A transformer's core hangs under its tank cover on threaded hangers, which are poor in bending. Two stays, one near each end, must hold it level on a lorry. Take the cover's underside as zero height, and x from the middle of the tank.

- A rib, 40 deep, is welded across under the cover with its outer face at x = 477.
- On the core stands an upright bracket, 6 thick, with its outer face at x = 570. It reaches from 222 below the cover up to 162.
- The bracket has two 14 mm holes for M12 bolts, 100 apart and 182 below the cover.

The hangers are set at assembly, so this height varies by about 5 either way. A jolt of 1 g puts 4.35 kN on each stay at the bolts, along or across the tank. It works in hot oil; 1000 a year.

Along the tank the load bends the stay; across it, the stay works as a deep plate. A channel is stiff both ways. I fold it from 6 mm S235, 190 wide, with its web outside at x = 576 and its two cheeks running back to the rib, so cover and rib both hold it by welds.

The cheeks taper and stop 152 below the cover, 10 clear of the bracket. Only the web goes on, as a tongue 150 wide that lies flat on the bracket's outer face. It bends over the 30 mm between the cheeks' ends and the bolts, or 35 at the end of the hangers' range: 4350 x 35 / 900 mm³ = 169 MPa, against a yield of 235. A longer tongue would soon use up that margin.

The two bolt slots are 14 x 26 and upright, which allows 6 either way for the hangers' setting. The tongue ends 10 above the bracket's foot. The blank, slots included, is laser-cut and folded twice.

CAD program (CadQuery, mm):

```python
"""Cover stay. A channel whose web runs on as a tongue, bolted to the bracket on the upper clamps. It takes a lorry's jolts, along and across, off the hangers"""

import cadquery as cq

SKID_H = 60
SKID_Z = 25
FLOOR_T = 5
TRAY_H, WALL_H, TOP_BAND_H = 220, 1220, 58
FLANGE_T = 10
COVER_T = 8
GASKET_GAP = 4
FLOOR_Z = SKID_Z + SKID_H
TRAY_Z = FLOOR_Z + FLOOR_T
WALL_Z = TRAY_Z + TRAY_H
TOP_BAND_Z = WALL_Z + WALL_H
FLANGE_Z = TOP_BAND_Z + TOP_BAND_H
COVER_Z = FLANGE_Z + FLANGE_T + GASKET_GAP
PACKETS = [(190, 60), (175, 96), (155, 126), (130, 150), (100, 172), (60, 190)]  # sheet width, stack up to that step
CORE_W = PACKETS[0][0]
WINDOW_H = 860
FOOT_T = 5
PAD_T = 5
MOUNT_GAP = 35
FOOT_TOP = TRAY_Z + MOUNT_GAP + FOOT_T
CLAMP_H = 160
LOWER_CLAMP_Z = FOOT_TOP + CLAMP_H / 2
LOWER_YOKE_Z = FOOT_TOP + PAD_T + CORE_W / 2
LIMB_L = WINDOW_H + CORE_W
CORE_Z = LOWER_YOKE_Z + LIMB_L / 2
UPPER_CLAMP_Z = 2 * CORE_Z - LOWER_CLAMP_Z
CLAMP_TOP = UPPER_CLAMP_Z + CLAMP_H / 2
LUG_X = 473
RIB_H = 40
STAY_X, STAY_W, STAY_T, STAY_BEND_R, STAY_TOE_X, STAY_TONGUE_W = 576, 190, 6, 8, 540, 150
STAY_M, STAY_PITCH, STAY_SLOT_L, STAY_BOLT_H, STAY_PLAY = 12, 100, 26, 40, 10
BRACKET_H = 60
CLEAR = {8: 9, 10: 11, 12: 14, 16: 18}


def stay_cheek(plane="XZ"):
    """From the cover, at 0, and its rib down to just above the bracket."""
    rib, toe = LUG_X + COVER_T / 2, CLAMP_TOP + BRACKET_H + STAY_PLAY - COVER_Z
    points = [(STAY_X, 0), (rib, 0), (rib, -RIB_H), (STAY_TOE_X, toe), (STAY_X, toe)]
    return cq.Workplane(plane).polyline(points).close()


def stay_tongue(plane="YZ", offset=0):
    """Its slots take the bracket's bolts at any setting of the hangers."""
    length = COVER_Z - CLAMP_TOP - STAY_PLAY
    bolt_z = CLAMP_TOP + STAY_BOLT_H - COVER_Z
    return (
        cq.Workplane(plane)
        .workplane(offset=offset)
        .moveTo(0, -length / 2)
        .rect(STAY_TONGUE_W, length)
        .pushPoints([(-STAY_PITCH / 2, bolt_z), (STAY_PITCH / 2, bolt_z)])
        .slot2D(STAY_SLOT_L, CLEAR[STAY_M], 90)
    )


y, t, r = STAY_W / 2, STAY_T, STAY_BEND_R
outside = stay_cheek().extrude(y, both=True).edges("|Z and >X").fillet(r + t)
inside = (
    cq.Workplane("XY")
    .moveTo((LUG_X + STAY_X - t) / 2, 0)
    .rect(STAY_X - t - LUG_X, 2 * (y - t))
    .extrude(UPPER_CLAMP_Z - COVER_Z)
    .edges("|Z and >X")
    .fillet(r)
)

result = outside.cut(inside).union(stay_tongue("YZ", STAY_X - t).extrude(t))
```
